The hollow base of a small indoor robot needs its underside closed over a motor and wiring, 600 times a year, so that nothing gets in and a fitter can still open it. The opening has a rebate 3.5 mm deep from the sole, half round at the front with a radius of 71 mm about the waist axis, 142 mm wide behind that and ending 115 mm behind the axis with 12 mm corners. M3 threads in its ledge lie at (65.5, 0), (10, ±64.5) and (-95, ±65.5) mm from the axis, x forward; the sole is bolted flat on a stand, so nothing may stand below it, and the plate carries no load but its own weight.

This is a flat lid, so it is laser cut from 3 mm mild steel and zinc plated; no tool is needed.

The thickness follows from the rebate. In a depth of 3.5 mm, a 3 mm sheet stays 0.5 mm above the sole, and the base still seats on its own face.

Screw heads must not stand out either, so the five 3.4 mm holes are countersunk from below to 6.9 mm. The cone is 1.75 mm deep and leaves 1.25 mm of sheet beyond it. A 1.5 mm sheet would be cut right through.

The outline follows the rebate with 0.5 mm of play all round, so the sheet drops in. At the foremost screw the hole's centre is 5 mm from the plate's edge, which leaves about 1.5 mm outside the countersink.

The model, in build123d:

```python
"""Bottom plate."""

from build123d import *

CLEARANCE = {2.5: 2.9, 3: 3.4, 4: 4.5, 5: 5.5, 6: 6.6, 8: 9}
COUNTERSINK = 2.3
PLATE = 3
BASE_RADIUS = 77
BOX_BACK = -121
FOOT_CORNER = 12
REBATE_INSET = 6
BOTTOM_SCREWS = [(65.5, 0), (10, 64.5), (10, -64.5), (-95, 65.5), (-95, -65.5)]
CUT = Mode.SUBTRACT
CENTRE = ((0, 0),)


def discs(d, spots=CENTRE):
    with BuildSketch() as s:
        with Locations(*spots):
            Circle(d / 2)
    return s.sketch


def figure(points, radius=0):
    clockwise = sum(a[0] * b[1] - b[0] * a[1] for a, b in zip(points, [*points[1:], points[0]])) < 0
    with BuildSketch() as s:
        Polygon(*(points[::-1] if clockwise else points), align=None)
        if radius:
            fillet(s.vertices(), radius)
    return s.sketch


def upright(sketch, z0, z1, mode=Mode.ADD, taper=0, plane=Plane.XY):
    """Extrudes a plan (x, y) between two heights."""
    return extrude(plane.offset(min(z0, z1)) * sketch, amount=abs(z1 - z0), taper=taper, mode=mode)


def turned(points, mode=Mode.ADD, at=Location()):
    """Revolves a half section (r, z) about the z axis of a place."""
    return revolve(at * (Plane.XZ * figure(points)), Axis.Z.located(at), mode=mode)


def countersink(d, x, y, z, way=1):
    head, hole = COUNTERSINK * d / 2, CLEARANCE[d] / 2
    turned([(0, 0), (head, 0), (hole, -way * (head - hole)), (0, -way * (head - hole))], CUT, Pos(x, y, z))


def base_plan(inset):
    radius = BASE_RADIUS - inset
    with BuildSketch() as s:
        with BuildLine():
            Polyline((0, radius), (BOX_BACK + inset, radius), (BOX_BACK + inset, -radius), (0, -radius))
            ThreePointArc((0, -radius), (radius, 0), (0, radius))
        make_face()
        fillet(s.vertices().group_by(Axis.X)[0], FOOT_CORNER)
    return s.sketch


with BuildPart() as p:
    upright(base_plan(REBATE_INSET + 0.5), 0, PLATE)
    upright(discs(CLEARANCE[3], BOTTOM_SCREWS), 0, PLATE, CUT)
    for x, y in BOTTOM_SCREWS:
        countersink(3, x, y, 0, -1)

result = p.part
```
